Design the last pinion before a robot's tool flange, together with its shaft. A bevel wheel drives it, and it drives a large ring gear.

Count from the face of the first bearing on the toothed side; positive runs toward the bevel wheel.
- Ring gear: 84 teeth, module 1, 20°, profile shift -0.4, axis 48 mm away, toothed from -14 to -2 mm. We want 7 to 1.
- A fixed bearing ring lies at -17 mm.
- Two ball bearings, 10 × 22 × 6, at 0 to 6 mm and 26.5 to 32.5 mm, with a loose spacer between.
- Bevel wheel: 10 H7 bore, 3 mm keyway, from 33 mm (after a 0.5 mm shim) to a washer seat at 47 mm; an M3 screw clamps it.

Peak torque is 4.3 N m, reversing, at up to 840 rpm, in grease. Play shows directly at the gripper, so the teeth must run true to the bearings. Yearly number: 400.

Seven to one on 84 teeth gives a 12-tooth pinion. Without profile shift so few teeth would be undercut. A shift of +0.4 avoids that and also cancels the ring's -0.4, so the centre distance stays at 48 mm.

Over the tips it measures 14.8 mm, too small for a bored gear on a 10 mm shaft, so teeth and shaft are one piece. The teeth run from -15 to 0 mm. They overlap the ring gear at both ends, stay 2 mm off the fixed ring, and their ends form the first bearing's shoulder.

At 4.3 N m they carry 4.3 / 0.006 = 715 N, and contact stress reaches about 1,130 MPa. That calls for case-hardened 16MnCr5. The seats are ground after hardening, with the piece held by its pitch circle, so that the teeth run true.

The bearing seats are 10 mm. A keyseat 12 mm long drives the bevel wheel at about 80 MPa. The shaft ends 0.5 mm below the washer seat, and an M3 thread in its end clamps the wheel.

CAD program (CadQuery, mm):

```python
"""Pinion shaft, along the y axis. The brief's zero, the face of the first bearing, lies at y = -55, and +y runs toward the bevel wheel."""

import math
import cadquery as cq

MODULE, TEETH, SHIFT, BACKLASH = 1, 12, 0.4, 0.01
PINION_START, PINION_END = -70, -55
TIP = MODULE * (TEETH + 2 + 2 * SHIFT)
BEVEL_BACKS = (24, 22)
SHIM = 0.5
SMALL_BEARING = (10, 22, 6)
PINION_BEARINGS = (PINION_END, -BEVEL_BACKS[1] - SHIM - SMALL_BEARING[2])
ECCENTRIC_TOP = PINION_BEARINGS[1] + SMALL_BEARING[2]
KEYED_D = 10
SHAFT_END = -8.5
CHAMFER = 0.3
TAP_D, TAP_PITCH, TAP_FLOOR = 3, 0.5, -16
PINION_KEY = (3, -21.5, -9.5)


def turn(profile):
    """Revolves a profile of (diameter, level) about the y axis."""
    return cq.Workplane("XY").polyline([(d / 2, level) for d, level in profile]).close().revolve(360, (0, 0), (0, 1))


def polar(r, angle):
    return r * math.cos(math.radians(angle)), r * math.sin(math.radians(angle))


def half_tooth(r):
    """Half the angle that an involute tooth of 20 degrees takes at that radius."""
    def involute(a):
        return math.tan(a) - a

    pressure, pitch = math.radians(20), MODULE * TEETH / 2
    thick = MODULE * (math.pi / 2 + 2 * SHIFT * math.tan(pressure)) - BACKLASH
    return math.degrees(thick / (2 * pitch) + involute(pressure) - involute(math.acos(min(pitch * math.cos(pressure) / r, 1))))


def gear_sketch(sketch):
    """With a tooth on the first axis of the sketch."""
    radii = [TIP / 2 - 2.25 * MODULE * (1 - k / 6) for k in range(7)]
    flanks = [[polar(r, 360 * k / TEETH + s * half_tooth(r)) for r in radii][::-s] for k in range(TEETH) for s in (-1, 1)]
    sketch = sketch.moveTo(*flanks[-1][-1])
    for flank in flanks:
        sketch = sketch.lineTo(*flank[0]).spline(flank[1:], includeCurrent=True)
    return sketch.close()


shaft = turn([
    (0, PINION_START),
    (TIP - 2 * CHAMFER, PINION_START),
    (TIP, PINION_START + CHAMFER),
    (TIP, PINION_END - CHAMFER),
    (TIP - 2 * CHAMFER, PINION_END),
    (SMALL_BEARING[0], PINION_END),
    (SMALL_BEARING[0], ECCENTRIC_TOP),
    (KEYED_D - 0.01, ECCENTRIC_TOP),
    (KEYED_D - 0.01, SHAFT_END - CHAMFER),
    (KEYED_D - 0.01 - 2 * CHAMFER, SHAFT_END),
    (0, SHAFT_END),
])

# The level to which the drill runs at full diameter.
tap_drill = TAP_D - TAP_PITCH
drilled_to = TAP_FLOOR - 2.5 * TAP_PITCH
tapped_hole = turn([
    (0, SHAFT_END),
    (TAP_D, SHAFT_END),
    (TAP_D, TAP_FLOOR),
    (tap_drill, TAP_FLOOR),
    (tap_drill, drilled_to),
    (0, drilled_to - 0.182 * tap_drill),
])

width, a, b = PINION_KEY
key_floor = KEYED_D / 2 - 0.6 * width
keyway = (
    cq.Workplane("YZ", origin=(key_floor, (a + b) / 2, 0))
    .slot2D(b - a, width)
    .extrude(KEYED_D - key_floor)
)

gaps = gear_sketch(
    cq.Workplane("XZ", origin=(0, PINION_END, 0)).circle(TIP / 2 + 1)
).extrude(PINION_END - PINION_START)

result = shaft.cut(tapped_hole).cut(keyway).cut(gaps)
```
